A quadcopter's flight board carries gyros, which misread if the rotors shake them.

- The piece stands between the main board, screwed to the body, and the flight board above it, and is the flight board's only support.
- Four are used, at ±17 mm each way from the middle of the 44 mm square flight board.
- Both boards keep a bare patch 9 mm square at each place.
- The gap between the boards may be 12 mm at most.
- The rotors shake the body at about 115 times a second in hover and 167 at full speed.
- The flight board must stay put when the craft leans 45° or lands hard.
- -10 to 50 °C, inside the hull.
- 40,000 a year.

To keep shaking out, the board has to float on something much softer than a screw or a rubber grommet. I use a block of soft foam with adhesive on both faces, so it holds the board without any hard path past it.

Softness comes from the shape as well as the foam. A block 8 mm square and 10 mm high has a stiffness of the foam's modulus times 64/10 mm; at half the height it would be twice as stiff. So I use most of the 12 mm gap. The 8 mm footprint stays inside the bare patches and is nearly as wide as the block is tall, so it doesn't topple.

A steel-rule die cuts it from sheet with 1 mm corners. How much shaking gets through depends on the foam's grade and has to be tested on a flying craft.

The part in CadQuery (millimetres):

```python
"""Cushion."""

import cadquery as cq

CUSHION = (8, 8, 10)

result = (
    cq.Workplane("XY")
    .box(*CUSHION, centered=(True, True, False))
    .edges("|Z")
    .fillet(1)
)
```
